In a submersible slurry pump this piece holds the upright shaft and carries the hydraulic motor; 60 a year. Heights in mm start at its joint with the oil chamber below, which has a 136 register, 13 deep, a room under it that is free down to a boss at -51, and four M8 screws on a 158 circle. Two 7206 bearings (62 outside) stand from -37 to -5, above a 62 mm lip seal. An NU1006 C4 (55 outside) stands from 31 to 44; its outer ring is pressed in from below before the shaft comes. A 45 nut follows from above, under a 45 coupling sleeve that ends at 124. The motor seats at 147, with a 100 pilot and four M10 on a 125 circle, turned 45 degrees to the lower screws. A lifting bail needs an M6 thread on each side at 121. The shaft is pulled down with up to 7 kN. The bearings need their own oil bath, in silty water.

The housing is a hollow column with a flange at each end, which a cored sand casting in iron gives with little to machine. It is parted through its axis and two corners of the square head.

All bearing seats are bored in line. The 7206 pair goes in from below against a shoulder, and a circlip holds it; 7 kN on the circlip's groove is about 23 MPa. Above them a relief of 56 mm lets the NU1006's ring pass to its tighter seat, which ends at a lip of 50 mm. The 45 mm nut passes that lip from above.

The column is 105 mm outside. Its 79 mm bore leaves room round nut and sleeve. An oil plug at 67 mm sets the level above all three bearings.

The head is 112 mm square with its corners over the motor's screws. Its flats lie 56 mm from the axis, so the lower screws, at 79 mm, can be reached from above.

CAD program (build123d, mm):

```python
"""Bearing housing."""

from math import cos, radians, sin, tan
from build123d import *

def polar(radius, angle):
    return Vector(radius * cos(radians(angle)), radius * sin(radians(angle)))


SIDES = (-1, 1)
CLEARANCE = {3: 3.4, 4: 4.5, 5: 5.5, 6: 6.6, 8: 9, 10: 11, 12: 13.5, 14: 15.5, 20: 22}
SEAT_FIT = 0.02
THREADS = {4: (0.7, 3.3), 5: (0.8, 4.2), 6: (1, 5), 8: (1.25, 6.8), 10: (1.5, 8.5), 12: (1.75, 10.2), 14: (2, 12), 13.16: (1.337, 11.8), 16.66: (1.337, 15.08)}  # pitch, tap drill
CHAMBER_D = 176
CHAMBER_TOP = 445
REGISTER_D = 136
REGISTER_L = 12
STACK_SCREWS, STACK_FLANGE = [polar(79, 90 * k) for k in range(4)], 16
BEARING_OIL = 512
COLUMN_D, COLUMN_BORE, MOTOR_FACE, SQUARE, SQUARE_T = 105, 79, 592, 112, 32
PUMP_PILOT, PUMP_MOTOR_SCREWS = 100, [polar(125 / 2, 45 + 90 * k) for k in range(4)]  # ISO 3019-2
THRUST_BEARING, TOP_BEARING, THRUST_Z, TOP_BEARING_Z, HOUSING_NOSE = (30, 62, 16), (30, 55, 13), 408, 476, 397  # 7206 back to back, and NU1006
HOUSING_RELIEF = 56
BAIL_Z = 566


def half_section(*corners):
    """The half section of a turned piece: corners (diameter, z), or (diameter, z, chamfer)."""
    points, spots = [], [Vector(c[0] / 2, 0, c[1]) for c in corners]
    for k, (corner, spot) in enumerate(zip(corners, spots)):
        near = (spots[k - 1], spots[(k + 1) % len(spots)])
        points += [spot + (other - spot).normalized() * corner[2] for other in near] if len(corner) > 2 else [spot]
    return Face(Wire.make_polygon(points))


def groove(face, d, start, width):
    return [(face, start), (d, start), (d, start + width), (face, start + width)]


def aim(point, way, across=None):
    """A place whose z axis points that way."""
    return Location(Plane(origin=point, z_dir=way, x_dir=across))


def drill(places, d, depth, point=True):
    """Blind holes down the -z of each place, with the drill's point."""
    tip = depth + point * d / 2 / tan(radians(59))
    with Locations(*places):
        add(Solid.revolve(half_section((0, 0), (d, 0), (d, -depth), (0, -tip)), 360, Axis.Z), mode=Mode.SUBTRACT)


def tap(places, d, depth):
    """Blind threads down the -z of each place, drilled two pitches deeper."""
    pitch, core = THREADS[d]
    drill(places, core, depth + 2 * pitch)
    drill(places, d, depth, point=False)


def radial(angle, z, radius):
    return aim(polar(radius, angle) + Vector(0, 0, z), polar(1, angle))


REGISTER_O_RING = (REGISTER_D - 4.6, -8, 4)
THRUST_TOP = THRUST_Z + 2 * THRUST_BEARING[2]
TOP_BEARING_TOP = TOP_BEARING_Z + TOP_BEARING[2]
BEARING_OIL_HOLE = radial(0, BEARING_OIL - CHAMBER_TOP, COLUMN_D / 2)
HOUSING_NECK = [(134, STACK_FLANGE), (134, STACK_FLANGE + 5), (COLUMN_D + 8, STACK_FLANGE + 9), (COLUMN_D, STACK_FLANGE + 16), (COLUMN_D, MOTOR_FACE - CHAMBER_TOP - 10)]
HOUSING_WAIST, BAIL_TAP_DEPTH = [(50, TOP_BEARING_TOP + 4 - CHAMBER_TOP), (COLUMN_BORE, TOP_BEARING_TOP + 7 - CHAMBER_TOP)], 11.5
BAIL_EYES = [aim((0, side * SQUARE / 2, BAIL_Z - CHAMBER_TOP), (0, side, 0)) for side in SIDES]


def square_head(stock=0):
    """The motor's flange, from the top of the oil chamber."""
    top = MOTOR_FACE - CHAMBER_TOP
    with BuildPart() as head:
        with BuildSketch(Plane.XY.offset(top - SQUARE_T - 6)):
            RectangleRounded(SQUARE, SQUARE, 12)
        extrude(amount=SQUARE_T + 6 + stock)
        revolve(half_section((0, top - SQUARE_T - 5), (100, top - SQUARE_T - 5), (160, top - SQUARE_T), (160, top + stock), (0, top + stock)), Axis.Z, mode=Mode.INTERSECT)
    return head.part


seat, upper, register = THRUST_BEARING[1] - SEAT_FIT / 2, TOP_BEARING[1] - 2 * SEAT_FIT, REGISTER_D - 0.08  # the upper ring is pressed up to its shoulder before the shaft comes, and its bearing has the clearance for that fit
nose, thrust, shoulder, mouth, stop, top = (z - CHAMBER_TOP for z in (HOUSING_NOSE, THRUST_Z, THRUST_TOP, TOP_BEARING_Z, TOP_BEARING_TOP, MOTOR_FACE))
with BuildPart() as piece:
    add(square_head())
    revolve(half_section((0, nose), (82, nose, 1), (82, -REGISTER_L), (register, -REGISTER_L, 1.5), *groove(register, *REGISTER_O_RING), (register, 0), (CHAMBER_D, 0), (CHAMBER_D, STACK_FLANGE, 1),
                         *HOUSING_NECK, (0, top - 10)), Axis.Z)
    revolve(half_section((0, nose), (seat + 2, nose), (seat, nose + 1), *groove(seat, 65, thrust - 2.15, 2.15), (seat, shoulder),  # DIN 472 62 x 2
                         (HOUSING_RELIEF, shoulder), (HOUSING_RELIEF, mouth - 2), (upper, mouth), (upper, stop), (50, stop), *HOUSING_WAIST, (COLUMN_BORE, top - 21),
                         (PUMP_PILOT + 0.03, top - 21), (PUMP_PILOT + 0.03, top - 1), (PUMP_PILOT + 2, top), (0, top)), Axis.Z, mode=Mode.SUBTRACT)
    with Locations(*[Pos(spot.X, spot.Y, STACK_FLANGE) for spot in STACK_SCREWS]):
        Hole(CLEARANCE[8] / 2, STACK_FLANGE)
    tap([Pos(spot.X, spot.Y, top) for spot in PUMP_MOTOR_SCREWS], 10, 20)
    tap(BAIL_EYES, 6, BAIL_TAP_DEPTH)
    drill([BEARING_OIL_HOLE], 10, 18)

result = piece.part
```
